Needed: 100,000 a year, for a twist-action pencil.

- Job: turn with the drive tube and move a lug along the pencil. Clockwise turning, seen from the rear, must send the lug forward, by 2.5 to 5 mm a turn.
- Lug: round wire of 1 mm, standing out to 2.2 mm from the axis. A straight slot keeps it from turning. Its middle travels from z = 0 (foremost) to z = 36, rearward.
- Inside: a fixed guide tube, 3 mm outside, must stay free.
- Outside: the drive tube, bore 4.7 mm, takes all thrust and torque.
- Ends: a fixed collar at z = −3.0 and a disc at z = 38.9.
- Loads: 20 N along the axis in a hard push; about 70 N when the lug meets a stop.
- The factory cost of the whole pencil is tight.

Cutting an internal track some 40 mm deep in so small a bore is slow. A brass C260 strip, 1.7 × 0.7 mm, wound on a mandrel gives the same track from stock.

The pitch is 3.175 mm, inside the feed range, and the hand is left so that clockwise feeds. Turns number 12.5, or 39.7 mm, which covers the 36 mm of travel with 1.8 mm over at each end and still fits between collar and disc.

The bore of 3.2 mm clears the guide by 0.1 mm a side. The outside of 4.6 mm leaves 0.05 mm a side for tin, which solders every turn to the tube. One turn laps about 1.7 × 14.8 = 25 mm². With half of that wetted, 70 N gives 5.6 MPa.

Winding widens the strip's inner face, so the track must start generous. The lug has about 0.3 mm of play along the axis, which shows as lost motion on reversal.

The model, in CadQuery:

```python
"""Helix sleeve. Z runs rearward from where the strip's middle begins, 1.84 mm in front of the lug's foremost place."""

import math

import cadquery as cq

PLAY = 0.1
GUIDE_D = 3
PITCH, TURNS, STRIP_W, STRIP_T = 25.4 / 8, 12.5, 1.7, 0.7  # 8 turns an inch; winding widens the strip's inner face by 0.07 to 0.14, which leaves a track of 1.19 or more at the bore
HELIX_R = (GUIDE_D + STRIP_T) / 2 + PLAY

middle = cq.Wire.makeHelix(PITCH, PITCH * TURNS, HELIX_R, lefthand=True)
start = cq.Plane(
    origin=(HELIX_R, 0, 0),
    xDir=(1, 0, 0),
    normal=(0, -2 * math.pi * HELIX_R, PITCH),
)

sleeve = (
    cq.Workplane(start)
    .rect(STRIP_T, STRIP_W)
    .sweep(cq.Workplane(obj=middle), isFrenet=True)
)

result = sleeve
```
